Two of these jaws, facing each other, grip the handle of a calligraphy brush on a robot. Handles vary from 6 to 9 mm and must stay on the same axis, 12 mm in front of the middle of the stem that the jaws hang from. Each jaw hangs by one M4 screw from below, and the stem's two threads lie 7 mm either side of the brush's plane. Outer bars, 50 mm long, squeeze the pair by two M4 cross screws, 20 mm in front of the stem's middle and 20 mm behind it. The brush tip is 142 mm below the jaws' middle and is pushed sideways with 3 N. With two to a robot, that makes 8,000 a year.

Different handles stay on one axis only if both jaws centre them and move equally. Each jaw therefore has a square vee, 3.6 mm deep, cut 12 mm from its middle, and a slot where it hangs from the stem. The slot lets the screw sit 3.5 to 7 mm from the jaw's face, which suits handles of 5.2 to 10 mm. Nothing forces the two to move equally, so the user centres them before tightening the screws from below.

The jaw is a 50 mm length of 12 × 10 mm flat bar, sawn, with the vee and slot milled. Because the shape works either way up, both jaws are the same part.

The 10 mm height is the grip length. To keep the handle from rocking, the jaws must press with about 3 × 142 × 6 ÷ 10 = 256 N, which lightly tightened M4 screws give.

The cross holes are 4.5 mm clearance holes at mid height. The front one is 8 mm from the brush and does most of the work.

The part in CadQuery (millimetres):

```python
"""Brush clamp. One of two jaws, with its face at y = 0. The cross screws draw them onto the brush."""

import cadquery as cq

CLEARANCE = {2.5: 2.9, 3: 3.4, 4: 4.5, 5: 5.5, 6: 6.6}
CLAMP_LENGTH, CLAMP_THICK, CLAMP_SCREW_X, JAW_WIDTH = 50, 10, 20, 12
BRUSH_X = 12
VEE_DEPTH, JAW_SLOT = 3.6, (3.5, 7)  # square vees take handles of 5.2 to 10; the slot's centres, from the jaw's face


vee = (
    cq.Workplane("XY")
    .polyline([(BRUSH_X - VEE_DEPTH, 0), (BRUSH_X + VEE_DEPTH, 0), (BRUSH_X, VEE_DEPTH)])
    .close()
    .extrude(-CLAMP_THICK)
)

jaw_slot = (
    cq.Workplane("XY")
    .center(0, sum(JAW_SLOT) / 2)
    .slot2D(JAW_SLOT[1] - JAW_SLOT[0] + CLEARANCE[4], CLEARANCE[4], 90)
    .extrude(-CLAMP_THICK)
)

cross_screws = (
    cq.Workplane("XZ")
    .pushPoints([(x, -CLAMP_THICK / 2) for x in (-CLAMP_SCREW_X, CLAMP_SCREW_X)])
    .circle(CLEARANCE[4] / 2)
    .extrude(-JAW_WIDTH)
)

result = (
    cq.Workplane("XY")
    .center(0, JAW_WIDTH / 2)
    .rect(CLAMP_LENGTH, JAW_WIDTH)
    .extrude(-CLAMP_THICK)
    .cut(vee)
    .cut(jaw_slot)
    .cut(cross_screws)
)
```
